This is the face of a vacuum gripper that touches the goods: corrugated cartons of 6 kg, with tape, flaps and slightly bulging tops. Top sizes vary from 300 × 200 mm up, and a 200 mm wide top may lie anywhere within the pad's width, square to it and centred lengthwise.

It sits on a flat plastic sheet, 300 × 300 mm. From the sheet's centre, 0.6 mm suction holes lie at x = ±14, ±42, ±70, ±98, ±126 and y = 0, ±56, ±112. Each hole must feed a space of its own, closed off from its neighbours by the goods. Over porous board expect about 13 kPa of vacuum in a covered space. The grip has to reach 235 N.

The face wears and must be replaceable on site. One per gripper, 1,500 grippers a year, plus spares.

Tape, flaps and bulges call for a soft face, so I use 20 mm foam sheet. It must be closed-cell, as open cells would let air through the webs and the rim. It is self-adhesive, so a worn pad can be peeled off and a new one stuck on.

Each suction hole gets its own slot, 22 × 50 mm with 5 mm corner radii. The holes are 28 mm apart one way and 56 mm the other, which leaves 6 mm webs both ways and a 13 mm rim. A slot has 1,079 mm², and all 50 together open 60 % of the pad.

The worst carton lies with its 200 mm side along the slots. It still covers two full rows, or 20 slots: 20 × 1,079 × 0.013 = 280 N against 235 N. Wider webs would seal more surely but would eat into that margin. A laser cuts outline and slots from the sheet, without a die.

CAD program (FreeCAD, mm):

```python
"""Foam pad. Each opening has one suction hole of the plastic sheet at its middle."""

import FreeCAD as App
import Part
from FreeCAD import Vector


def grid(us, vs):
    return [(u, v) for u in us for v in vs]


def oblong(u0, u1, v0, v1, r, thick):
    """A block on the XY plane with its upright edges rounded."""
    block = Part.makeBox(u1 - u0, v1 - v0, thick, Vector(u0, v0, 0))
    return block.makeFillet(r, [e for e in block.Edges if e.BoundBox.ZLength > thick / 2])


PAD = 300
FOAM = 20
CELLS = 10
CELL_PITCH = 28
FOAM_WEB = 6
CELL_ROW = [CELL_PITCH * (k - (CELLS - 1) / 2) for k in range(CELLS)]
OPENINGS = grid(CELL_ROW, [y + CELL_PITCH / 2 for y in CELL_ROW[::2]])

w, h = (CELL_PITCH - FOAM_WEB) / 2, CELL_PITCH - FOAM_WEB / 2

plate = oblong(-PAD / 2, PAD / 2, -PAD / 2, PAD / 2, 2, FOAM)
windows = [oblong(x - w, x + w, y - h, y + h, 5, FOAM) for x, y in OPENINGS]

result = plate.cut(windows)
Part.show(result)
```
